This link turns on a robot's base and carries its shoulder. Datum: turning axis, base underside; x forward, y left.

- **Turning axis:** a gear pan closes it at z 207. A Ø165 bearing sits at z 243 to 272. At 152° from forward stand a Ø52 sleeve, 165 mm out, and a motor, 240.5 mm out: face z 287, pilot 95, four M8 on Ø130.
- **Shoulder axis:** x 100, z 615. Each side has a Ø165 bearing at |y| 113 to 142, a Ø52 sleeve 165 mm away, 24° behind straight down, and a cover at |y| 178.
- **Pan and covers:** M8 at (308, 0), (190, ±97), (110, ±135), and on radius 170 at ±80, ±120, ±160° from the gear line; Ø8 dowels on the same radius at ±100°.
- **Arm:** it swings within |y| 100. So does a crank on the left, which moves a parallel rod; crank and rod end sweep 276 mm round the shoulder axis.

Each axis peaks at 2,000 N m. Arm pads strike the right side 51° and 118° behind upright, at radii 141 and 189, at up to 150°/s and with a 10 kg tool; the drive's push adds 14 and 11 kN. 300 a year.

Three gearboxes have to keep their axes true to each other under 2,000 N m. I make deck and both cheeks one casting, so no bolted joint lies between them. Ductile iron bears the blows at the stops, and sand casting suits these hollow shapes at 300 a year.

The cheeks double as gear cases. Each runs from 105 to 178 mm off the middle, with 14 mm walls round the gears and 11 mm towards the arm. That leaves 5 mm beside the arm's swing. A bowl carries them up from the deck, open in front and behind where the arm passes.

Two lugs on the right cheek meet the arm's pads. At the inner one, 14 kN acts 21 mm from the cheek on a tapering root, 40 × 44 mm at most, which gives up to about 50 MPa in bending. That is the drive's push alone, 2,000 N m at 141 mm. An arm that arrives at speed hits harder: at 14 kN its 8 mm pad takes 14 kN × 8 mm = 112 J at most. At 150°/s, or 2.6 rad/s, the 10 kg tool alone brings ½ × 10 kg × (2.6 rad/s × 1.5 m)² = 76 J when the arm is stretched, and the far heavier arm comes on top. Neither lug is proven for that. Before the first robot is delivered, its arm must be run onto both lugs at full speed and load. If a lug or the cheek bends or cracks, the lugs must be made longer behind their struck faces, and the 11 mm wall that carries them thicker towards the gears. After such a hit, lugs and cheek must be checked for cracks before the robot runs again.

Bearing seats, joint faces and the motor's pad are machined; the rest stays as cast and is painted.

The part in CadQuery (millimetres):

```python
"""Frame. A bowl that rises from the gear case of axis 1 into two cheeks, which end in the gear cases of axes 2 and 3."""

import math
import cadquery as cq

PITCH = {3: 0.5, 4: 0.7, 5: 0.8, 6: 1, 8: 1.25, 10: 1.5, 12: 1.75, 16: 2, 20: 1.5, 25: 1.5, 32: 1, 36: 1.5}
CENTRE = [(0, 0)]
RING_PRESS = {15: 0.01, 17: 0.01, 19: 0.008, 26: 0.01, 30: 0.012, 37: 0.012, 40: 0.012, 42: 0.012, 52: 0.015, 110: 0.012}  # by outside diameter; ball bearings have C3 clearance, and keep some
LEAD_IN, NILOS_THICK = 0.6, 0.3
SHIM = 0.5  # shims are chosen at assembly to preload each pair of tapered or angular-contact bearings


def polar(r, angle, about=(0, 0)):
    return about[0] + r * math.cos(math.radians(angle)), about[1] + r * math.sin(math.radians(angle))


def circle_of(d, count, first=0, about=(0, 0)):
    return [polar(d / 2, first + 360 * k / count, about) for k in range(count)]


def paired(points):
    """The points, and their mirror images across the first axis."""
    return [*points, *((a, -b) for a, b in points[::-1] if b)]


def normal(way):
    return tuple(float(way[0] + "1") * (k == way[1]) for k in "XYZ")


def spot(way, level, p=(0, 0)):
    """A point on the face that looks along way ("+Y"); p holds its other two coordinates."""
    return {"X": (level, *p), "Y": (p[0], level, p[1]), "Z": (*p, level)}[way[-1]]


def cuts_of(kind):
    return lambda way, level, points, d, depth, lead=0: [(kind, spot(way, level, p), normal(way), d, depth, lead) for p in points]


drilled, tapped, threaded, reamed, sunk, seat = map(cuts_of, ("drill", "tap", "tap through", "ream", "sink", "seat"))


def piloted(way, level, points, d, depth):
    """Seats with a lead-in chamfer."""
    return seat(way, level, points, d, depth, LEAD_IN)


def housed(way, level, points, d, depth):
    """Seats that grip a bearing's outer ring."""
    return piloted(way, level, points, d - RING_PRESS.get(d, 0.03), depth)


def port(way, level, points, depth):
    """M16 x 1.5, for a screw plug DIN 908 or a coupling."""
    return threaded(way, level, points, 16, depth)


def zero_mark(way, level, p):
    """Two of these line up at an axis's zero, where its turn counter is set"""
    return reamed(way, level, [p], 3, 2)


def apart(a, b):
    return a[0] * (a[1] + b[1]) / 2


O_RANGE = ((-180, 180), (-100, 110), (-60, 65), (-200, 200), (-120, 120), (-400, 400))
O_HEIGHT = 615
O_OFFSET = 100
MOTOR_SQUARE, MOTOR_PILOT, MOTOR_CIRCLE = 110, 95, 130
SLEEVE_OUTSIDE, SLEEVE_FLOOR, SLEEVE_THROW = 52, 5, 0.1  # a bearing's sleeve, which turns in its seat to set a mesh's backlash
STUB_WALL = 5
NUT_ROOM = 28
TIE_BAR_D, TONGUE_D, TONGUE_LONG = 13, 9, 22


def motor_holes(about=(0, 0)):
    return circle_of(MOTOR_CIRCLE, 4, 45, about)


def lay_seat(way, mouth, floor, points):
    return piloted(way, mouth, points, SLEEVE_OUTSIDE, abs(floor - mouth)) + drilled(way, floor, points, 12.5, STUB_WALL)


# gears: module, teeth
MAIN_PINION, LAY_GEAR = (1, 11), (1, 140)  # the motor floats in its seat, and is pushed into mesh before its screws are tightened
LAY_PINION, MAIN_GEAR = (2.5, 12), (2.5, 120)  # as set by the lay shaft's two eccentric sleeves
LAY_AT = apart(MAIN_GEAR, LAY_PINION)
MOTOR_AT, MOTOR_SEAT = LAY_AT + apart(LAY_GEAR, MAIN_PINION), MOTOR_PILOT + 0.6
LAY_SEAT, LAY_BOSS, LAY_CROWN = [(LAY_AT, SLEEVE_THROW)], 70, 234
CHEEK_IN = 105
CUP_IN = 113
LAY_IN = 125
PAN_TOP = 142
CHEEK_OUT = 178
CUP_OUT = 207
LAY_OUT = 213
MOTOR_FACE = 222
LAY_FLOOR_IN, LAY_FLOOR_OUT = LAY_IN - SLEEVE_FLOOR, LAY_OUT + SLEEVE_FLOOR + SHIM
NUT_FACE_IN, NUT_FACE_OUT = LAY_FLOOR_IN - STUB_WALL, LAY_FLOOR_OUT + STUB_WALL
CASE_R, LOBE_R, CASE_WALL, MOTOR_SWING = 190, 88, 14, 24
AXIS_1_SWING = 152  # the motor of axis 1 stands behind the left cheek, clear of the parallel rod
CASE_SCREWS, CASE_DOWELS = paired([(308, 0), (190, 97), (110, 135), *(polar(170, a) for a in (80, 120, 160))]), paired([polar(170, 100)])
HUB_SEAL, BASE_SEAL, SEAL_WIDE = (120, 140), (130, 150), 7.5
FILL_AT = (125, 0)
AXIS_1_LIFT = 65  # the gearbox's levels, above the base's foot
GREASED_LIFT = AXIS_1_LIFT + NILOS_THICK  # its upper lay bearing stands above the oil, and is packed with grease over a Nilos ring
CUP_RING = (202, 152)
CUP_RING_SCREWS = circle_of(182, 8, 22.5)


def on_cheek(points):
    """Points of a shoulder gearbox, as x and z of the frame."""
    return [polar(math.hypot(u, v), math.degrees(math.atan2(v, u)) - 90 - MOTOR_SWING, (O_OFFSET, O_HEIGHT)) for u, v in points]


def on_deck(points):
    """Points of the gearbox of axis 1, as x and y of the frame."""
    return [polar(math.hypot(u, v), math.degrees(math.atan2(v, u)) + AXIS_1_SWING) for u, v in points]


FRAME_ROWS = [(207, -120, 194, 189, 2.6), (222, -126, 203, 195, 2.7), (250, -126, 207, 196, 3), (280, -120, 208, 188, 3.5), (320, -106, 211, 176, 4), (400, -74, 225, 172, 4.5), (480, -42, 243, 171, 4.5),
              (570, -6, 263, 170, 4.5)]  # z, back, front, half width, fullness
FRAME_ROOM = [(277, -88, 192, 170, 3.5), (320, -60, 197, 162, 4), (400, -20, 211, 158, 4.5), (500, 10, 232, 156, 4.5)]
FRAME_BOTTOM, FRAME_DECK, FRAME_PAD = PAN_TOP + AXIS_1_LIFT, 277, MOTOR_FACE + AXIS_1_LIFT
DECK_LOBES, DECK_EDGE, FEET_GAP = [(0, 0, 188), (MOTOR_AT, 0, 94)], 16, 106
FRAME_MOUTH = paired([(600, FEET_GAP), (380, FEET_GAP), (335, 94)])  # z, y; the crank swings over its sill
SIGHT_AT, SIGHT_FACE, LEVEL_AT, LEVEL_FACE = (-70, 242), 209, (50, 261), -199  # a blind plug on the left; on the right, oil spills at 254: lay wheel, pinion and upper main bearing dip 10
EAR_LUG = (58, 100)
EAR_SCREWS = [(132, 818), (158, 818)]
LUG_IN = 119
LUG_CLIP = (71, 818)
# tongues on cast bars: the root, the way that the tongue and the harness run
DECK_TIES = [((-100, s * 70, 320), (-0.2, s, 0)) for s in (1, -1)]
FRAME_TIE = ((-62, -54, 425), (0.4, 0, 1))
DECK_MOTOR, UPPER_CUP = on_deck([(MOTOR_AT, 0)]), CHEEK_OUT + AXIS_1_LIFT
FRAME_CUTS = [
    *seat("-Z", UPPER_CUP - 2, CENTRE, CUP_RING[0] + 2, 2), *housed("-Z", UPPER_CUP, CENTRE, 165, CUP_OUT - CHEEK_OUT), *piloted("-Z", CUP_OUT + AXIS_1_LIFT, CENTRE, BASE_SEAL[1], 14),
    *lay_seat("-Z", 264, LAY_FLOOR_OUT + GREASED_LIFT, on_deck(LAY_SEAT)), *sunk("+Z", LAY_CROWN + GREASED_LIFT, on_deck(LAY_SEAT), NUT_ROOM, LAY_CROWN - NUT_FACE_OUT), *tapped("-Z", UPPER_CUP, on_deck(CUP_RING_SCREWS), 6, 14),
    *port("+Z", FRAME_DECK, [FILL_AT], 14), *reamed("+Y", SIGHT_FACE, [SIGHT_AT], 24, 14), *port("-Y", LEVEL_FACE, [LEVEL_AT], 34),
    *seat("+Z", FRAME_PAD, DECK_MOTOR, MOTOR_SEAT, 4), *seat("+Z", FRAME_PAD - 4, DECK_MOTOR, 30, 21), *tapped("+Z", FRAME_PAD, on_deck(motor_holes((MOTOR_AT, 0))), 8, 15),
    *tapped("-Z", FRAME_BOTTOM, on_deck(CASE_SCREWS), 8, 18), *reamed("-Z", FRAME_BOTTOM, on_deck(CASE_DOWELS), 8, 10), *tapped("-Y", LUG_IN, [LUG_CLIP], 8, 10), *zero_mark("+Z", 832, (EAR_LUG[1] - 6, -145))]
for way, s in (("+Y", 1), ("-Y", -1)):
    FRAME_CUTS += [
        *housed(way, s * (PAN_TOP - 1), on_cheek(CENTRE), 165, PAN_TOP - 1 - CUP_IN), *seat(way, s * CUP_IN, on_cheek(CENTRE), 150, 0.5), *piloted(way, s * (CHEEK_IN + SEAL_WIDE), on_cheek(CENTRE), HUB_SEAL[1], 9),
        *lay_seat(way, s * (PAN_TOP - 2), s * LAY_FLOOR_IN, on_cheek([(u, -s * v) for u, v in LAY_SEAT])), *reamed(way, s * CHEEK_OUT, on_cheek(CASE_DOWELS), 8, 10),
        *tapped(way, s * CHEEK_OUT, on_cheek(CASE_SCREWS), 8, 18), *tapped("+X", EAR_LUG[1], [(s * y, z) for y, z in EAR_SCREWS], 8, 15)]
ARM_PAD = (26, 44, 8)
OVERRUN = 1
LUG_FACE = -71
LUG_ROOT = -125
LUG_LONG = 40
BLOCK_TAPER = 10
ARM_DOGS = [(198, 1, 141), (-17, -1, 189)]  # the pad's angle from the arm, the way that it looks (1: forward) and its radius


def lay(axis, level):
    """A workplane across an axis."""
    return cq.Workplane({"X": "YZ", "Y": "XZ", "Z": "XY"}[axis], origin=spot(axis, level))


def rise(axis, start, end):
    """The length to extrude from one level to another; the plane XZ looks along -Y."""
    return start - end if axis == "Y" else end - start


def boss(axis, start, end, d, points=CENTRE):
    return lay(axis, start).pushPoints(points).circle(d / 2).extrude(rise(axis, start, end))


def span(axis, start, end, a0, a1, b0, b1):
    middle = ((a0 + a1) / 2, (b0 + b1) / 2)
    return lay(axis, start).pushPoints([middle]).rect(abs(a1 - a0), abs(b1 - b0)).extrude(rise(axis, start, end))


def belt_round(axis, start, end, lobes, less=0):
    """A slab with the outline drawn taut round circles (a, b, radius), which are listed anticlockwise."""
    lobes = [(a, b, r - less) for a, b, r in lobes]
    pairs = list(zip(lobes, lobes[1:] + lobes[:1]))
    leave = [math.degrees(math.atan2(q[1] - p[1], q[0] - p[0]) - math.acos((p[2] - q[2]) / math.dist(p[:2], q[:2]))) for p, q in pairs]
    belt = lay(axis, start)
    for k, p in enumerate(lobes):
        wrap = (leave[k] - leave[k - 1]) % 360
        first, middle, last = (polar(p[2], leave[k - 1] + wrap * t, p) for t in (0, 0.5, 1))
        belt = belt.lineTo(*first) if k else belt.moveTo(*first)
        belt = belt.threePointArc(middle, last)
    return belt.close().extrude(rise(axis, start, end))


def oval(z, a0, a1, b0, b1, fullness=2):
    """A section from a0 to a1 and from b0 to b1, between an ellipse (fullness 2) and a rectangle."""
    reach = lambda t: (abs(math.cos(math.radians(t))) ** fullness + abs(math.sin(math.radians(t))) ** fullness) ** (-1 / fullness)
    points = [cq.Vector((a0 + a1 + u * (a1 - a0)) / 2, (b0 + b1 + v * (b1 - b0)) / 2, z) for u, v in (polar(reach(t), t) for t in range(-180, 180, 15))]
    return cq.Wire.assembleEdges([cq.Edge.makeSpline(points, periodic=True, parameters=list(range(25)))])


def even(rows, count=18):
    """Rows at even steps, on curves that pass through the given ones without overshooting them."""
    steps = [math.dist(a, b) for a, b in zip(rows, rows[1:])]
    rates = [[(v - u) / h for u, v in zip(a, b)] for a, b, h in zip(rows, rows[1:], steps)]
    slopes = [rates[0], *([2 * p * q / (p + q) if p * q > 0 else 0 for p, q in zip(a, b)] for a, b in zip(rates, rates[1:])), rates[-1]]
    out = []
    for i in range(count):
        s, k = i * sum(steps) / (count - 1), 0
        while k < len(steps) - 1 and s > steps[k]:
            s, k = s - steps[k], k + 1
        t, h = s / steps[k], steps[k]
        out.append([(1 + 2 * t) * (1 - t) ** 2 * a + t * (1 - t) ** 2 * h * p + t * t * (3 - 2 * t) * b + t * t * (t - 1) * h * q for a, b, p, q in zip(rows[k], rows[k + 1], slopes[k], slopes[k + 1])])
    return out


def bowl(rows, count):
    sections = [oval(z, back, front, -half, half, fullness) for z, back, front, half, fullness in even(rows, count)]
    return cq.Workplane(obj=cq.Solid.makeLoft(sections, False))


def tie_bar(body, axis, start, end, *ties):
    for at, way in ties:
        body = body.union(boss(axis, start, end, TIE_BAR_D, [tuple(v for v, k in zip(at, "XYZ") if k != axis)]))
        body = body.union(cq.Workplane(obj=cq.Solid.makeCylinder(TONGUE_D / 2, TONGUE_LONG, cq.Vector(*at), cq.Vector(*way))))
    return body


def cutter(kind, at, out, d, depth, lead):
    """The room that one hole or seat takes, with its mouth at the given point."""
    r, deep, over, point = d / 2, -depth, 0.01, 0.6
    if kind == "tap":
        core, floor = round(d - PITCH[d], 1) / 2, deep - 2 * PITCH[d]
        section = [(0, over), (r, over), (r, deep), (core, deep), (core, floor), (0, floor - point * core)]
    elif kind == "ream":
        drill = r - 0.04
        section = [(0, over), (r, over), (r, deep), (drill, deep), (drill, deep - 0.95), (0, deep - 1 - point * (drill - 0.06))]
    else:
        deep -= over * (kind in ("drill", "tap through"))
        section = [(0, 0), *[(r + lead, 0)] * bool(lead), (r, -lead), (r, deep), (0, deep)]
    plane = cq.Plane(origin=at, xDir=out, normal=(out[1], out[2], out[0]))
    return cq.Workplane(plane).polyline([(h, a) for a, h in section]).close().revolve(360, (0, 0, 0), (1, 0, 0)).val()


def bore(body, cuts):
    for kind in dict.fromkeys((c[0], c[3]) for c in cuts):
        body = body.cut(cq.Workplane("XY").newObject([cutter(*c) for c in cuts if (c[0], c[3]) == kind]))
    return body


def swung(part):
    return part.rotate((0, 0, 0), (0, 0, 1), AXIS_1_SWING)


def lay_crown():
    """The boss behind the lay shaft's outer sleeve, flattened beside the motor."""
    top, half = LAY_CROWN + GREASED_LIFT, (MOTOR_SQUARE + 8) / 2
    return boss("Z", FRAME_DECK, top, LAY_BOSS - 8, [(LAY_AT, 0)]).cut(span("Z", FRAME_DECK, top, MOTOR_AT - half, MOTOR_AT + half, -100, 100))


def gear_case(axis, start, end, less, place):
    (a, b), (c, d) = place([(0, 0), (MOTOR_AT, 0)])
    return belt_round(axis, start, end, [(a, b, CASE_R), (c, d, LOBE_R)], less)


def stop_block(swing, long, foot, top):
    """A lug of axis 2; long counts forward from the ray at swing."""
    return (
        cq.Workplane("XZ", origin=(O_OFFSET, LUG_ROOT, O_HEIGHT))
        .transformed(rotate=(0, 0, -swing))
        .polyline([(0, foot), (0, top), (long - math.copysign(BLOCK_TAPER, long), top - BLOCK_TAPER), (long, foot)])
        .close()
        .extrude(LUG_ROOT - LUG_FACE)
    )


frame = bowl(FRAME_ROWS, 18).cut(bowl(FRAME_ROOM, 7))
frame = frame.cut(span("X", -150, O_OFFSET, -FEET_GAP, FEET_GAP, FRAME_DECK, 600))
mouth = lay("X", O_OFFSET).polyline([(y, z) for z, y in FRAME_MOUTH]).close().extrude(300 - O_OFFSET).edges("|X").fillet(28)
frame = frame.cut(mouth)

deck = belt_round("Z", FRAME_BOTTOM, FRAME_DECK, DECK_LOBES).faces(">Z").edges().fillet(DECK_EDGE)
crown = belt_round("Z", FRAME_DECK, FRAME_PAD - 2, [(0, 0, 98), (MOTOR_AT, 0, 77)]).faces(">Z").edges().fillet(3)
frame = (
    frame.union(swung(deck))
    .union(swung(crown))
    .union(boss("Z", FRAME_DECK, FRAME_PAD, 147, DECK_MOTOR))
    .union(swung(lay_crown()))
    .union(boss("Y", 170, SIGHT_FACE, 42, [SIGHT_AT]))
    .union(boss("Y", -176, LEVEL_FACE, 30, [LEVEL_AT]))
)

for swing, sense, r in ARM_DOGS:
    met = swing + O_RANGE[1][sense > 0] + sense * OVERRUN
    frame = frame.union(stop_block(met, sense * LUG_LONG, r - ARM_PAD[1] / 2, r + ARM_PAD[1] / 2))

for s in (1, -1):
    inner = "<Y" if s > 0 else ">Y"
    cheek = gear_case("Y", s * CHEEK_IN, s * CHEEK_OUT, 0, on_cheek).faces(inner).edges().fillet(24)
    ear = span("X", *EAR_LUG, s * LUG_IN, s * 171, 780, 832).edges("|X").fillet(6)
    room = (
        gear_case("Y", s * (CHEEK_IN + 11), s * CHEEK_OUT, CASE_WALL, on_cheek).faces(inner).edges().fillet(14)
        .cut(boss("Y", s * CHEEK_IN, s * CHEEK_OUT, 17, on_cheek(CASE_SCREWS + CASE_DOWELS)))
        .cut(boss("Y", s * CHEEK_IN, s * (PAN_TOP - 1), 188, on_cheek(CENTRE)))
        .cut(boss("Y", s * CHEEK_IN, s * (PAN_TOP - 2), LAY_BOSS, on_cheek([(LAY_AT, 0)])))
    )
    frame = (
        frame.union(cheek)
        .cut(boss("Y", s * 90, s * NUT_FACE_IN, NUT_ROOM, on_cheek([(LAY_AT, 0)])))
        .union(ear)
        .cut(room)
    )

deck_room = (
    gear_case("Z", FRAME_BOTTOM, 264, CASE_WALL, on_deck)
    .cut(boss("Z", FRAME_BOTTOM, 264, 22, on_deck(CASE_SCREWS + CASE_DOWELS)))
    .cut(boss("Z", UPPER_CUP - 2, 264, 184))
    .cut(boss("Z", UPPER_CUP - 2, 264, 18, on_deck(CUP_RING_SCREWS)))
)
frame = frame.cut(deck_room)
frame = tie_bar(frame, "Y", -CHEEK_IN - 8, -44, FRAME_TIE)
frame = tie_bar(frame, "Z", FRAME_DECK - 2, 330, *DECK_TIES)
frame = bore(frame, FRAME_CUTS)

result = frame
```
